- Needed: 50 a year.
- The part joins the shoulder and elbow housings of a robot arm and carries the wires between them. Datum: its own axis, with x to one side.
- Both housings end in a shoulder 124 mm across; the two shoulders stand 279 mm apart. From each, a spigot 107.92 mm across reaches 10 mm inward.
- Each spigot has twelve radial M4 threads, 5 mm from its shoulder, the first 15° from x.
- A 3 mm dowel stands 4 mm out of each shoulder, at 56.75 mm radius on x.
- A soft ring 7.6 mm wide, seated on 123 mm, runs round each end, centred over those threads. It must hide whatever holds the joint.
- Bending up to 204 N m. A bundle of four wires passes along the axis.
- People work beside it: no sharp edges.

A hollow round link with closed outer skin suits a cored sand casting in A356; fifty a year would not repay a metal die. Both ends are then turned.

The outside narrows from 124 mm to a 95 mm waist. The wall there is 4.5 mm, and bending gives 204,000 / 27,600 = 7 MPa, so casting thickness settles it, not strength. Toward the ends the core stays at 103 mm, and the wall grows to about 10 mm, enough metal to turn the sockets from.

Each socket is 108 mm across and 11 mm deep, so the link seats on the shoulder and not on the spigot's tip. A reamed hole in each end face takes the dowel and sets the angle.

The ring's groove is 0.5 mm deep. An ordinary countersunk M4 head, 9 mm across, would show beside it, so the seats are cut for a 7.5 mm head. The outside is painted.

The model, in CadQuery:

```python
"""Upper arm link."""

import math
import cadquery as cq

UPPER_ARM = 427
LEAD_IN = 0.5
SMALL_HEAD, CLOSE_FIT = 7.5, 0.2  # the DIN 965 M4 head that hides under a narrow band, and its hole's play
CLOCK_PIN_D, CLOCK_PIN_HOLE = 3, 6
PIN_PLAY = 0.02
END, WALL, BRANCH = 124, 4.5, 74
RIM, SPIGOT, SPIGOT_LENGTH = 119, 108, 10
RADIAL_M, RADIAL_N, RADIAL_AT = 4, 12, 5
NARROW_BAND = 7.6
NARROW_BAND_T = 0.5
LENGTH = UPPER_ARM - 2 * BRANCH
WAIST = 95


def waisted(wall=0, land=9):
    """A waisted link, or the room in it, about z from its middle."""
    end, waist, half = END / 2 - wall, WAIST / 2 - wall, LENGTH / 2
    shoulder = waist + 0.32 * (end - waist)
    return (
        cq.Workplane("XZ")
        .moveTo(end, land - half)
        .spline([(shoulder, -half / 2), (waist, 0), (shoulder, half / 2), (end, half - land)], includeCurrent=True)
        .lineTo(end, half)
        .lineTo(0, half)
        .lineTo(0, -half)
        .lineTo(end, -half)
        .close()
        .revolve(360, (0, 0), (0, 1))
    )


def link_room():
    """The cored room: an even wall that thickens toward the sockets."""
    core = cq.Workplane("XY").circle(SPIGOT / 2 - 2.5).extrude(LENGTH / 2 + 1, both=True)
    return waisted(WALL).intersect(core)


half = LENGTH / 2
floor, groove = half - SPIGOT_LENGTH - 1, half - RADIAL_AT

tube = waisted().cut(link_room())
for way in (-1, 1):
    socket = [(0, floor), (SPIGOT / 2, floor), (SPIGOT / 2, half - LEAD_IN), (SPIGOT / 2 + LEAD_IN, half), (0, half)]
    tube = tube.cut(
        cq.Workplane("XZ")
        .polyline([(r, way * z) for r, z in socket])
        .close()
        .revolve(360, (0, 0), (0, 1))
    )
    tube = tube.cut(
        cq.Workplane("XY", origin=(0, 0, way * groove))
        .circle(END / 2 + 1)
        .circle(END / 2 - NARROW_BAND_T)
        .extrude(NARROW_BAND / 2, both=True)
    )

# an M4 at 3.9 kN presses its 30 mm2 seat with 130 MPa
above = 0.05
seat_r = END / 2 - NARROW_BAND_T + above
for k in range(RADIAL_N):
    angle = math.radians((k + 0.5) * 360 / RADIAL_N)
    x, y = math.cos(angle), math.sin(angle)
    side = cq.Plane(origin=(seat_r * x, seat_r * y, 0), xDir=(0, 0, 1), normal=(x, y, 0))
    tube = (
        tube.copyWorkplane(cq.Workplane(side))
        .pushPoints([(-groove, 0), (groove, 0)])
        .cskHole(RADIAL_M + CLOSE_FIT, SMALL_HEAD + 2 * above, 90, depth=9 + above)
    )

# The dowel in a spigot's shoulder.
for way in (-1, 1):
    face = cq.Plane(origin=(0, 0, way * half), xDir=(1, 0, 0), normal=(0, 0, way))
    tube = (
        tube.copyWorkplane(cq.Workplane(face))
        .pushPoints([((SPIGOT + RIM) / 4, 0)])
        .hole(CLOCK_PIN_D + PIN_PLAY, CLOCK_PIN_HOLE)
    )

result = tube
```
